- One of two like pieces that together hold a rubber tyre on a threaded hub; each robot has two wheels, so 4 a year.
- Datum: the tyre's middle plane, where the two pieces meet.
- Tyre: bore 25 mm, 16.6 mm wide at the bore, with flat side faces out to 31 mm diameter. It must not slip or creep sideways.
- Hub: 3/4-16 UNF male thread from 6.5 mm inboard to 9.5 mm outboard; a hexagon shoulder, 28.6 mm across flats, 10 mm inboard.
- Drive: 0.27 N m, reversing often.
- Tyres are changed by hand on the bench.

Reversing would unscrew a single threaded wheel. Two pieces screwed nose to nose lock each other like two nuts, and if both are alike there is one part to turn. Aluminium bar is light and takes the fine thread.

Each piece is 10 mm long, to fill the space up to the shoulder. A cone from 24 to 27 mm leads the 25 mm tyre on, and the 27 mm seat stretches it by 8%. The 32 mm flange starts 8 mm from the nose, while the tyre reaches 8.3, so each side is nipped by 0.3 mm. I expect that to hold about 1.5 N m, which is to be tested.

The outer face is dished by 1.2 mm, so it bears near its rim. Two 2 mm holes in the dish take a pin spanner, as a round flange gives no other hold.

The model, in build123d:

```python
"""Wheel centre. One of two like halves that screw onto the hub nose to nose, lock each other and nip the tyre; the nose is z = 0."""

from build123d import *

HUB_THREAD = 19.05
RIM_D, RIM_W, RIM_T, RIM_EDGE = 32, 20, 2, 0.5  # the width is that of both halves
RIM_SEAT, RIM_NOSE, RIM_CONE = 27, 24, 3  # a cone leads the tyre onto its seat
RIM_DISH, RIM_DISH_D = 1.2, (28, 25.5)
RIM_PIN, RIM_PIN_L, RIM_PIN_AT = 2, 3, 11.5  # two holes for a pin spanner

face, bore = RIM_W / 2, HUB_THREAD / 2
with BuildPart() as centre:
    with BuildSketch(Plane.XZ):
        Polygon((bore, 0), (RIM_NOSE / 2, 0), (RIM_SEAT / 2, RIM_CONE), (RIM_SEAT / 2, face - RIM_T), (RIM_D / 2, face - RIM_T), (RIM_D / 2, face),
                (RIM_DISH_D[0] / 2, face), (RIM_DISH_D[1] / 2, face - RIM_DISH), (bore, face - RIM_DISH), align=None)
    revolve(axis=Axis.Z)
    chamfer(centre.edges().group_by(Axis.Z)[-1].sort_by(SortBy.RADIUS)[-1], RIM_EDGE)
    with Locations((0, 0, face - RIM_DISH)):
        with PolarLocations(RIM_PIN_AT, 2):
            Hole(RIM_PIN / 2, RIM_PIN_L)

result = centre.part
```
